Inside a robot's wrist, this shaft takes the tool's rotation from a belt pulley to a mitre gear. Distances run along it from the point where the mitre gears' axes cross. The gear has an 8 mm bore with a 3 mm keyway, begins at 9.9 mm with its teeth and at 12.4 with its bore, and has its back at 34, with a 0.5 mm shim behind it to set the mesh. Two 12 × 28 × 8 ball bearings sit at 38 to 46 and 53 to 61. The pulley, also with an 8 mm keyed bore, starts at 67 and is 20 long, and a cover's inside lies at 90. The shaft turns at up to 4300 rpm and carries 0.68 N m at peak, reversing often. Make 300 a year.

The bought gear and pulley fix the ends at 8 mm, so the question is whether 8 mm is enough. The tooth force is about 0.68 / 0.0129 = 53 N, some 22 mm ahead of the step. It bends the 8 mm end by 23 MPa at the step and somewhat more at the keyseat, which is low for 42CrMo4 even with reversals.

The shaft steps up to 12.01 mm for the bearings, a light press. A 15 mm collar between them, 7 mm long, sets their spacing, and one bearing goes on from each end. The step at 34.5 mm is the shoulder for the gear's shim, and the one at 67 mm locates the pulley.

The tip starts at 15 mm, inside the gear, and the other end stops at 87 mm, 3 mm short of the cover. Both keyseats are 3 mm wide, 12 long and on the same side. The part is turned, and both bearing seats are ground together so that they run true to each other.

The model, in build123d:

```python
"""Bevel shaft."""

from build123d import *

def facing(way, x=0, y=0, z=0):
    """A place whose z looks along "+X", "-Y" and so on."""
    normal = Vector(*[(way[1] == name) * (1 if way[0] == "+" else -1) for name in "XYZ"])
    return Plane((x, y, z), x_dir=(0, 1, 0) if way[1] == "X" else (1, 0, 0), z_dir=normal).location


LEAD = 0.5  # lead-in on bores and spigots
WRIST_KEY, WRIST_KEY_AT = (3, 12, 1.8, 1.4), 7  # both keys: width, length, depth in the shaft and in the hub; then the middle of the pulley's key, from the end of the pulley's hub
WRIST_PULLEY_Y = 67
SHAFT_BEARING, SHAFT_BEARING_Y = (12, 28, 8), (38, 53)
SHAFT_SEAT = SHAFT_BEARING[0] + 0.01
MITRE_BACK = 34
WRIST_SHAFT = 8
SHAFT_TIP = 15
SHIM = (8, 14, 0.5)  # DIN 988: chosen from the measured heights, it sets each mitre gear's mounting distance
MITRE_SHOULDER, MITRE_KEY_AT = MITRE_BACK + SHIM[2], 25


def revolved(profile, at=Location()):
    """A solid of revolution about the place's z, from corners (r, z) or (r, z, fillet)."""
    face = Face(Wire.make_polygon([(p[0], 0, p[1]) for p in profile]))
    for r, z, radius in (p for p in profile if len(p) == 3):
        face = face.fillet_2d(radius, face.vertices().sort_by_distance((r, 0, z))[:1])
    return at * Solid.revolve(face, 360, Axis.Z)


def stepped(steps, side=1, lead=LEAD):
    """Corners (r, z) of the steps (diameter, from z, to z) of an outside (side 1) or a bore (-1), with their edges broken."""
    corners = []
    for k, (d, low, high) in enumerate(steps):
        free = [not 0 <= n < len(steps) or side * (d - steps[n][0]) > 3 * lead for n in (k - 1, k + 1)]
        corners += [(d / 2 - side * lead, low), (d / 2, low + lead)] if free[0] and lead else [(d / 2, low)]
        corners += [(d / 2, high - lead), (d / 2 - side * lead, high)] if free[1] and lead else [(d / 2, high)]
    return corners


def turned(outside, inside=(), lead=LEAD):
    bore = stepped(inside, -1, lead) if inside else [(0, outside[0][1]), (0, outside[-1][2])]
    return revolved(stepped(outside, 1, lead) + bore[::-1])


def keyseat(shaft, key, middle):
    """Cuts a shaft's keyseat, on the side of x."""
    with BuildSketch(Plane(key_place(shaft, key, middle))) as seat:
        SlotOverall(key[1], key[0])
    extrude(seat.sketch, key[0], mode=Mode.SUBTRACT)


def key_place(shaft, key, middle):
    return facing("+X", shaft / 2 - key[2], 0, middle) * Rot(0, 0, 90)


SHAFT_END = WRIST_PULLEY_Y + 20
BEVEL_SHAFT = [(WRIST_SHAFT - 0.02, SHAFT_TIP, MITRE_SHOULDER), (SHAFT_SEAT, MITRE_SHOULDER, SHAFT_BEARING_Y[0] + SHAFT_BEARING[2]), (15, SHAFT_BEARING_Y[0] + SHAFT_BEARING[2], SHAFT_BEARING_Y[1]),
               (SHAFT_SEAT, SHAFT_BEARING_Y[1], WRIST_PULLEY_Y), (WRIST_SHAFT - 0.02, WRIST_PULLEY_Y, SHAFT_END)]
SHAFT_KEYS = (MITRE_KEY_AT, WRIST_PULLEY_Y + WRIST_KEY_AT)

with BuildPart() as shaft:
    add(turned(BEVEL_SHAFT))
    for z in SHAFT_KEYS:
        keyseat(WRIST_SHAFT, WRIST_KEY, z)

result = shaft.part
```
